- Fixed half of a ceiling hatch's hinge, which also holds the upper end of the balance spring. 40,000 a year.
- Datum: x = 0 at the inner face of the frame's end board, negative into the opening; z = 0 at the ceiling.
- It lies on a spruce side board 18 mm thick, from z = 0 to 140. The end board fills x = 0 to 18 up to z = 140.
- Hatch pivot at (-11, -15): a rivet tail, 6.2 mm as set.
- Spring post at (2, 210): a 14 mm round foot on an M6 bolt.
- A moving steel leaf passes 0.5 mm from the board's face, so nothing may stand proud there. Below the ceiling, a trim leaves 4 mm behind that face.
- A seal starts at x = -114.
- Loads: up to 750 N at the pivot; 395 N at the post, mostly downward, 19 mm inboard of the board's face.

One flat plate can join pivot and post, so their distance is set by a single die and not by the joiner. I blank it from 3 mm S355 and zinc plate it. It is let into the board flush, which keeps it clear of the moving leaf.

The outline is a polygon with 10 mm round corners. It keeps to x = -1 beside the end board, then leans over the board's top to reach the post. Three M6 holes, at (-95, 55), (-25, 50) and (-22, 120), spread the load over the board.

The horn is the part to check. The spring's downward pull acts about 20 mm from the plate's middle, which makes 7.5 N m, and its slight inward pull adds a little. Just below the post the plate is 39 mm wide, which gives about 135 MPa, well under yield. At the pivot, 750 N bears on 6.2 x 3 mm at 40 MPa.

The part in CadQuery (millimetres):

```python
"""Hinge plate, drawn lying flat: the brief's z is y here, and the thickness runs along z."""

import cadquery as cq

STEEL = 3
BOLT_HOLE = 6.6
RIVET_D = 6.2
FRAME_H = 140
TRIM_T = 8
END_GAP = 3
PIVOT_X, PIVOT_Z, KNUCKLE_R = -8, -7, 10  # on the hatch
PIVOT = (PIVOT_X - END_GAP, PIVOT_Z - TRIM_T)  # in the frame
POST, PLATE_BOLTS = (2, 210), ((-95, 55), (-25, 50), (-22, 120))  # the spring's post stands on a horn above the frame
HORN = (POST[0] - 15, POST[1])
PLATE_CORNERS = [PIVOT, (PIVOT[0], FRAME_H + 5), POST, HORN, PLATE_BOLTS[0]]  # the centres of its rounded corners

plate = (
    cq.Workplane("XY")
    .polyline(PLATE_CORNERS)
    .close()
    .offset2D(KNUCKLE_R, "arc")
    .extrude(STEEL)
    .pushPoints([PIVOT])
    .circle(RIVET_D / 2)
    .cutThruAll()
    .pushPoints([POST, *PLATE_BOLTS])
    .circle(BOLT_HOLE / 2)
    .cutThruAll()
)

result = plate
```
